Each of a spraying drone's four legs carries a corner of the liquid tank. Measure from the leg's axis.

- Leg: aluminium tube, 18 mm outside, leaning 20 degrees. It may not be drilled here.
- Tank: a flat side parallel to the leg, 17 mm from its axis, with two M4 threads side by side, 18 mm to each side of the leg.
- The tank's size varies by 1%. As it sits between splayed legs, a wide one rests about 5 mm lower than a narrow one, and its threads may be slightly further apart.
- Load: up to 110 N downward in a hard climb, with constant vibration.
- Pesticide, fertiliser, sun.
- The joint is set once, at assembly, with a hand tool.
- 8,000 a year.

As the tank's height isn't known until it is in place, the part has to slide on the leg and then hold by friction. It is a slit sleeve, 36 mm long and 24 mm outside, closed by two M4 screws across a 1.6 mm slit. The two ears on one side of the slit have clearance holes, the two on the other side holes for brass inserts, so one tool does the job.

Opposite the slit a pad, 48 x 36 mm and 4 mm thick at its screws, lies flat on the tank. Its two screw holes are slots, 2 mm longer than a plain hole, lengthwise to the tank, for the scatter in its threads. Webs tie the pad to the sleeve, because the tank's weight pulls beside the leg and tries to tilt it.

Glass-filled nylon is stiff enough to keep the grip and needs no paint against fertiliser. Injection moulding gives sleeve, ears and pad in one piece, with slides for the bore, slit and pad.

CAD program (OpenSCAD, mm):

```openscad
// Tank clamp. A slit sleeve on the leg, with a pad that the tank's side is screwed to.

$fn = 96;

DRAFT = 1;
M4_CLEAR = 4.5;
M4_INSERT = 5;
SLIT = 1.6;
LEG_D = 18;
FITTING_D = 24;
TANK_CLAMP_L = 36;
TANK_PAD = 17;
TANK_PAD_T = 4;
TANK_SCREW_Y = 18;
TANK_PINCH = [[15, -9], [15, 9]];
TANK_EAR = 8;
TANK_SLOT = 2;  // the pad's slots take up the tank's shrinkage

half = TANK_CLAMP_L / 2;
back = TANK_PAD_T - TANK_PAD;
eps = 0.01;

function slope(angle) = tan(angle);

// Turns z to +y (j = 1) or -y (j = -1).
module sideways(j) {
    rotate([-90 * j, 0, 0]) children();
}

// A round boss along z; draft narrows it toward its end.
module peg(length, d, draft = 0) {
    cylinder(h = length, r1 = d / 2, r2 = d / 2 - length * slope(draft));
}

// A block over x0..x1 and z0..z1, raised from y = 0 to the side j; draft narrows it toward its end.
module side_pad(x0, x1, z0, z1, length, j) {
    size = [x1 - x0, z1 - z0];
    flare = 2 * length * slope(DRAFT);
    translate([(x0 + x1) / 2, 0, (z0 + z1) / 2])
        sideways(j)
            linear_extrude(length, scale = [1 - flare / size.x, 1 - flare / size.y])
                square(size, center = true);
}

module sleeve_and_pad() {
    linear_extrude(TANK_CLAMP_L + 2 * eps, center = true) {
        circle(d = FITTING_D);
        polygon([
            [-TANK_PAD, -24], [back - 0.9, -24], [back - 0.4, 0],
            [back - 0.9, 24], [-TANK_PAD, 24]
        ]);
        translate([back - 1, -2.2]) square([-10 - (back - 1), 4.4]);
    }
    linear_extrude(9, center = true)
        polygon([
            [-TANK_PAD, -24], [back, -24], [back, -13], [back + 0.3, 0],
            [back, 13], [back, 24], [-TANK_PAD, 24]
        ]);
}

module ribs_and_ears() {
    for (j = [-1, 1]) {
        for (z = [1.5 - half, half - 1.5])
            side_pad(back - 2, -6, z - 1.3, z + 1.3, 9, j);
        for (p = TANK_PINCH) {
            translate([p.x, 0, p.y]) sideways(j) peg(TANK_EAR, 10, DRAFT);
            side_pad(6, p.x, p.y - 4, p.y + 4, TANK_EAR, j);
        }
    }
}

// Both ends fall away from the middle by the draft.
module drafted_ends() {
    rotate([90, 0, 90])
        linear_extrude(50, center = true)
            polygon([
                for (i = [-1, 1], y = [25 * i, 0, -25 * i])
                    [y, i * (half - abs(y) * slope(DRAFT))]
            ]);
}

module screw_slot() {
    rotate([90, 0, 90])
        linear_extrude(TANK_PAD_T + 2 * eps)
            hull()
                for (i = [-1, 1])
                    translate([i * TANK_SLOT / 2, 0]) circle(d = M4_CLEAR);
}

difference() {
    intersection() {
        union() {
            sleeve_and_pad();
            ribs_and_ears();
        }
        drafted_ends();
    }

    cylinder(h = TANK_CLAMP_L + 2, d = LEG_D, center = true);
    translate([0, -SLIT / 2, -half - 1]) cube([25, SLIT, TANK_CLAMP_L + 2]);

    for (p = TANK_PINCH)
        translate([p.x, 0, p.y]) {
            sideways(1) peg(TANK_EAR + eps, M4_CLEAR);
            sideways(-1) peg(TANK_EAR + eps, M4_INSERT);
        }

    for (y = [-TANK_SCREW_Y, TANK_SCREW_Y])
        translate([-TANK_PAD - eps, y, 0]) screw_slot();
}
```
